Shut-off needle for a hot-melt gun, 40 a year and some spares. Everything counts from the front face of the air piston that drives it. The piston has a blind M3 thread, 6.5 mm deep. The seat is a 118 degree cone in a brass nozzle, with its apex 182 mm ahead and a 2 mm orifice.

On the way the needle slides through two O-rings made for a 4 mm shaft. One sits about 10 mm ahead of the piston, with a bore of 3.5 mm as fitted. The other is about 47 mm ahead, and its bore is 3.0 mm as fitted. At assembly both go on over the point. The nearer one is sometimes renewed over the piston end. Neither may be cut. The stroke is 3 mm. Spring and air together push the needle shut with 375 N. The front end sits in melt at 230 °C.

Two things can ruin this part: a sharp edge that cuts an O-ring, and a soft point. So I take 420 stainless, turn both ends, harden to about 50 HRC, and grind the 4 mm shank together with its lead-ins in one holding.

Each end has a 15 degree lead-in, blended into the shank. At the point it starts at 2.8 mm, under both fitted bores; at the piston end it starts at 3.4 mm, under the 3.5 mm ring that is changed there. That 3.4 mm edge clears the ring by only 0.05 mm a side, so if it were sharp, a needle slightly off centre could cut it. I therefore give the edge a 0.1 mm radius, put on after grinding; that still leaves a shoulder 3.25 mm across, but the M3 hole takes the inner 3 mm of it. The 1.2 mm² left bears on the brass piston with about 310 MPa at 375 N, which is about where such brass yields. So the needle must go in with thread locker, which fills the play in the M3 thread and lets it share the push.

The point's 118 degree cone matches the seat and bears from 2 to 2.66 mm across. That is 2.4 mm², or about 155 MPa at 375 N. The slender shank is safe too: with pinned ends, 182 mm of 4 mm steel buckles at about 750 N. A 6 mm M3 tail with a 1 mm relief lets it screw home against the piston.

CAD program (CadQuery, mm):

```python
"""Needle."""

import math
import cadquery as cq

HEAD_L = 66
HEAD_FLANGE_T = 14
NOZZLE_L = 34
SEAT = 1
GUN_BODY_L = 34
HEAT_GAP = 21
SHIELD_T = 3
NEEDLE_D = 4
NEEDLE_NOSE_D, NEEDLE_HEEL_D, NEEDLE_LEAD_ANGLE = 2.8, 3.4, 15  # ISO 3601-2 lead-ins for O-rings at both ends of the needle's shank
NEEDLE_NOSE_R, NEEDLE_HEEL_R, NEEDLE_BLEND_R = 0.2, 0.1, 0.8  # radii of the 2.8 mm edge at the point, of the 3.4 mm edge at the piston end and of both blends into the shank
HOLDER_Y = HEAD_FLANGE_T + GUN_BODY_L + HEAT_GAP + SHIELD_T
PISTON_Y = 11

SEAT_SLOPE = math.tan(math.radians(31))  # the cone of a 118 degree drill
SEAT_Z = NOZZLE_L - SEAT
NEEDLE_L, NEEDLE_R, NEEDLE_THREAD = HOLDER_Y + PISTON_Y + HEAD_L + SEAT_Z, NEEDLE_D / 2, 6
NEEDLE_NOSE_Z, LEAD_SLOPE = NEEDLE_L - NEEDLE_NOSE_D / 2 * SEAT_SLOPE, math.tan(math.radians(NEEDLE_LEAD_ANGLE))
NEEDLE_TIP = [(0.5, NEEDLE_L - 0.5 * SEAT_SLOPE), (NEEDLE_NOSE_D / 2, NEEDLE_NOSE_Z), (NEEDLE_R, NEEDLE_NOSE_Z - (NEEDLE_R - NEEDLE_NOSE_D / 2) / LEAD_SLOPE)]
NEEDLE_HEEL = [(NEEDLE_HEEL_D / 2, 0), (NEEDLE_R, (NEEDLE_R - NEEDLE_HEEL_D / 2) / LEAD_SLOPE)]
NEEDLE_TAIL = [(1.1, -NEEDLE_THREAD), (1.5, 0.4 - NEEDLE_THREAD), (1.5, -1), (1.15, -1), (1.15, 0), *NEEDLE_HEEL]

top = (0, NEEDLE_TIP[0][1])
profile = (
    cq.Sketch()
    .polygon([top, *NEEDLE_TIP, *NEEDLE_TAIL[::-1], (0, -NEEDLE_THREAD), top])
    .vertices(">X")
    .fillet(NEEDLE_BLEND_R)
    .reset()
    .vertices(cq.selectors.NearestToPointSelector((NEEDLE_NOSE_D / 2, NEEDLE_NOSE_Z, 0)))
    .fillet(NEEDLE_NOSE_R)
    .reset()
    .vertices(cq.selectors.NearestToPointSelector((NEEDLE_HEEL_D / 2, 0, 0)))
    .fillet(NEEDLE_HEEL_R)
    .reset()
)

result = cq.Workplane("XZ").placeSketch(profile).revolve(360, (0, 0, 0), (0, 1, 0))
```
